A pivot on the shoulder plate of a worn arm support needs a cover against snagging clothes and fingers. Datum: the axis of a vertical rod in the plate, heights from the plate's top face.

The plate's edge is a belt round three circles: radius 13 at (0, 0), 17 at (58.0, 59.8) and 16 at (17.0, 50.6). At the last one a pivot pin rises to 10.0 mm, with a 15 mm head. A link 23 mm wide, its top at 7 mm, swings about that pin from straight outward (0°) to 97° and must leave the cover freely. A 6 mm stop pin, 7 mm high, stands at (40, 36). On the -x side of the rod the plate also has a 12 mm wide nose for a magnet, level with its top face, which reaches 7 mm past the first circle.

The plate has 3.2 mm holes at (6, 24) and (22, 34), for 2.9 mm tapping screws from below that enter the cover by 7.5 mm. It takes knocks but no working load. 100 a year, right-hand side.

The cap follows the belt round the three circles, so its own edge doesn't stand out to catch a sleeve. The plate's nose stays bare and reaches 7 mm past the cap; a sleeve can still catch there, so the nose's top edge needs a 1 mm round. The cap is 12 mm high over the pivot with a 1.5 mm roof, which leaves about 0.5 mm above the pin's head. Toward the rod, where nothing stands up, the roof slopes down.

The side walls are 3 mm thick. They are cut away to 7.6 mm over the link's whole sweep, 0.6 mm clear of its top and edges, and the wall above that bridges the opening.

Two 6 mm bosses with 2.3 mm holes, 8.5 mm deep, take the tapping screws, so no screw shows from above. A thin rib under the roof runs through both bosses and stiffens them.

ABS is tough enough for knocks. At 100 a year it is printed, top down, so that the flat part of the roof forms on the bed and the hollow stays open; the sloping part needs support.

The model, in CadQuery:

```python
"""Plate cap. The plate's top face lies at z = 7, and the rod's axis is the z axis."""

import math
import cadquery as cq

FRONT_PIVOT, REAR_PIVOT, ROD_AT = (172, 170), (174, 125), (165, 38)
LONG_LINK, SHORT_LINK, PLATE_PIVOTS = 82, 56, 42
LONG_FOLDED = -83
LONG_SWING = 88
DECK_T = 7
LINK_T = 6.5
LINK_GAP = 0.5
LINK_R = 11.5
PLATE_RS = (13, 17, 16)
CAP_TOP, CAP_WALL, LINK_ROOM = 19, 1.5, DECK_T + LINK_GAP + LINK_T + 0.6
PLATE_SCREWS = [(6, 24), (22, 34)]


def polar(radius, angle, centre=(0, 0)):
    return centre[0] + radius * math.cos(math.radians(angle)), centre[1] + radius * math.sin(math.radians(angle))


def bearing(a, b):
    return math.degrees(math.atan2(b[1] - a[1], b[0] - a[0]))


def meet(a, from_a, b, from_b, side):
    """The point at those distances from a and b, left (1) or right (-1) of the way from a to b."""
    span = math.dist(a, b)
    return polar(from_a, bearing(a, b) + side * math.degrees(math.acos((from_a**2 + span**2 - from_b**2) / (2 * from_a * span))), a)


def seen_from(origin, point):
    return point[0] - origin[0], point[1] - origin[1]


LONG_END = polar(LONG_LINK, LONG_FOLDED, FRONT_PIVOT)
SHORT_END = meet(REAR_PIVOT, SHORT_LINK, LONG_END, PLATE_PIVOTS, 1)
PLATE_CIRCLES = [(*seen_from(ROD_AT, p), r) for p, r in zip((ROD_AT, SHORT_END, LONG_END), PLATE_RS)]
LONG_OPEN = polar(LONG_LINK, LONG_FOLDED + LONG_SWING, FRONT_PIVOT)
PLATE_TURN = (bearing(meet(REAR_PIVOT, SHORT_LINK, LONG_OPEN, PLATE_PIVOTS, 1), LONG_OPEN) - bearing(SHORT_END, LONG_END)) % 360
LONG_ON_PLATE = LONG_FOLDED + LONG_SWING + 180 - PLATE_TURN  # where the long link lies on the plate when it is open


def slab(circles, low, high, grow=0):
    """Extrudes the inside of a belt laid anticlockwise round (x, y, r) circles between two heights."""
    circles = [(x, y, r + grow) for x, y, r in circles]
    pairs = list(zip(circles, circles[1:] + circles[:1]))
    ways = [bearing(a, b) + math.degrees(math.asin((a[2] - b[2]) / math.dist(a[:2], b[:2]))) for a, b in pairs]
    outline = cq.Workplane("XY", origin=(0, 0, low)).moveTo(*polar(circles[0][2], ways[-1] - 90, circles[0]))
    for k, (a, b) in enumerate(pairs):
        turn = (ways[k] - ways[k - 1]) % 360
        middle, end = (polar(a[2], ways[k - 1] - 90 + f * turn, a) for f in (0.5, 1))
        outline = outline.threePointArc(middle, end).lineTo(*polar(b[2], ways[k] - 90, b))
    return outline.close().extrude(high - low)


pivot = PLATE_CIRCLES[2][:2]


def roof(drop):  # it falls toward the drop rod
    return (
        cq.Workplane("YZ", origin=(-40, 0, 0))
        .polyline([(-20, 0), (90, 0), (90, CAP_TOP - drop), (24, CAP_TOP - drop), (-20, DECK_T + 3.5 - drop)])
        .close()
        .extrude(130)
        .edges(cq.selectors.NearestToPointSelector((25, 24, CAP_TOP - drop)))
        .fillet(60)
    )


cap = (
    slab(PLATE_CIRCLES, DECK_T, CAP_TOP)
    .intersect(roof(0))
    .edges()
    .filter(lambda e: e.BoundingBox().zmin > DECK_T + 1 and abs(e.tangentAt(0.5).x) < 0.99999)
    .chamfer(1.5)
)

hollow = slab(PLATE_CIRCLES, DECK_T, CAP_TOP, -2 * CAP_WALL).intersect(roof(CAP_WALL))
first, second = PLATE_SCREWS
for end in (polar(30, 180, first), polar(70, bearing(first, second), first)):  # a rib through the bosses
    hollow = hollow.cut(slab([(*first, 0.7), (*end, 0.7)], LINK_ROOM, CAP_TOP))

sweep_room = [(*pivot, LINK_R + 0.6), (*polar(110, LONG_ON_PLATE, pivot), LINK_R + 0.6), (*polar(110, LONG_FOLDED + 180, pivot), LINK_R + 0.6)]
cap = cap.cut(hollow).cut(slab(sweep_room, DECK_T, LINK_ROOM))

screws = cq.Workplane("XY", origin=(0, 0, DECK_T)).pushPoints(PLATE_SCREWS)
bosses = screws.circle(3).extrude(CAP_TOP - DECK_T - CAP_WALL)
bores = (
    cq.Workplane("XY", origin=(0, 0, DECK_T))
    .pushPoints(PLATE_SCREWS)
    .circle(2.3 / 2)
    .extrude(8.5)
)

result = cap.union(bosses).cut(bores)
```
